Between shoulder and elbow, a humanoid robot's upper arm is two brackets bolted together. This one holds the elbow servo. Datum: z is the elbow axis, z = 0 the servo's middle, x points to the shoulder; mm.

- Servo: 39.7 over its end faces, 20 wide, reaching x = 29.5. M2 threads in both faces at x = 20 and 27, y = ±7. Discs 19.5 across turn on both ends, starting at z = ±21.5.
- Forearm yoke: swings 90 degrees each way, inner faces at z = ±24.
- Shoulder bracket: a flat face at x = 36.5, with M2.5 threads at y = ±6.5, z = 0 and 2.9 holes at y = 0, z = ±6.5, whose screws need threads here.
- Load: 23 N along y at the hand, 106 beyond the elbow axis.
- Make 1,000 a year.

The push at the hand twists this bracket's web: 23 N × 143 mm = 3.3 N m, half of it from each cheek. A web as narrow as the servo, 20 mm, would see 3 × 1,640 / (15.8 × 1.5²) = 138 MPa in shear beside the nut holes, more than the 110 MPa or so at which 5052-H32 yields. Widened to 32 mm it sees 79 MPa, so 1.5 mm sheet will do.

The shape is a U, laser-cut and folded, 40 mm inside, with four M2 holes in each cheek on the servo's threads and a fifth between the pair nearest the web. The cheeks start at x = 16.5, clear of the discs, as narrow as the servo, and flare to the web's width.

The web has two holes for clinched nuts and two clearance holes, set crosswise to match the shoulder bracket. It stands 5.5 mm behind the servo, which leaves room for nuts and screw heads.

The part in build123d (millimetres):

```python
"""Elbow holder."""

import math
from build123d import *

T = 1.5
M2_CLEAR = 2.2
M25_CLEAR = 2.9  # medium fit, for screws that lie across bends
CLINCH_HOLE = 4.2
SERVO_W = 20
SEAT = 20  # the land on the horn's side, and the inside of each bracket that holds a servo, from the middle
MOUNT_NEAR, MOUNT_FAR, MOUNT_Y = 20, 27, 7
MOUNTS = [(x, y) for x in (MOUNT_NEAR, MOUNT_FAR) for y in (-MOUNT_Y, MOUNT_Y)]
ELBOW_WEB = 32
HOLDER_REACH = 36.5
HOLDER_START = 16.5
WEB_PITCH = 6.5  # two nuts along a web and two screws across it, so that two webs bolt crosswise
WEB_NUTS, WEB_SCREWS = [(-WEB_PITCH, 0), (WEB_PITCH, 0)], [(0, -WEB_PITCH), (0, WEB_PITCH)]
X = Vector(1, 0, 0)
Z = Vector(0, 0, 1)


def sin(degrees):
    return math.sin(math.radians(degrees))


def cos(degrees):
    return math.cos(math.radians(degrees))


def at_x(x):
    return Plane.YZ.offset(x)


def at_z(z):
    return Plane.XY.offset(z)


def outline(corners, mode=Mode.ADD):
    """A polygon in the open sketch; a corner's third number is its radius."""
    with BuildSketch() as drawn:
        Polygon(*[c[:2] for c in corners], align=None)
        for x, y, radius in (c for c in corners if len(c) == 3):
            fillet(drawn.vertices().sort_by_distance((x, y, 0))[0], radius)
    add(drawn.sketch, mode=mode)


def holes(points, d):
    with Locations(*points):
        Circle(d / 2, mode=Mode.SUBTRACT)


def setback(angle, t=T):
    """From the sharp outer corner to where a bend of that angle begins."""
    return 2 * t * sin(angle / 2) / cos(angle / 2)


def bend(start, end, one, other, t=T):
    """The bend along the outer corner from start to end, between two walls that run off along one and other."""
    along, angle = Vector(end) - Vector(start), 180 - one.get_angle(other)
    inward = (other - one * other.dot(one)).normalized()
    edge = Vector(start) + one * setback(angle, t)
    with BuildSketch(Plane(edge, along, along.cross(inward))) as section:
        Rectangle(along.length, t, align=Align.MIN)
    revolve(section.sketch, Axis(edge + inward * 2 * t, inward.cross(one)), angle)


def cross_web(reach, inside, width, t=T, nuts=WEB_NUTS, bolts=WEB_SCREWS):
    """The web of a U about the z axis, with its upper bend."""
    with BuildSketch(at_x(reach)) as web:
        Rectangle(width, 2 * (inside - t))
        holes([(y, z) for z, y in nuts], CLINCH_HOLE)
        holes([(y, z) for z, y in bolts], M25_CLEAR)
    extrude(web.sketch, -t)
    bend((reach, -width / 2, inside + t), (reach, width / 2, inside + t), -X, -Z, t)


def cheek(root, web, neck, tip, width, radius):
    """A cheek along x: as wide as its web at the root, it narrows to its own width at the neck."""
    flare = [(root - 3, web / 2), (neck, width / 2)] if web > width else []
    half = [(root, web / 2), *flare, (tip, width / 2, radius)]
    outline(half + [(c[0], -c[1], *c[2:]) for c in reversed(half)])


web = ELBOW_WEB
t = T

with BuildPart() as part:
    cross_web(HOLDER_REACH, SEAT, web, t)
    with BuildSketch(at_z(SEAT)):
        cheek(HOLDER_REACH - 2 * t, web, MOUNT_NEAR, HOLDER_START, SERVO_W, 1.5)
        holes(MOUNTS + [(MOUNT_FAR, 0)], M2_CLEAR)
    extrude(amount=t)
    mirror(about=Plane.XY)

result = part.part
```
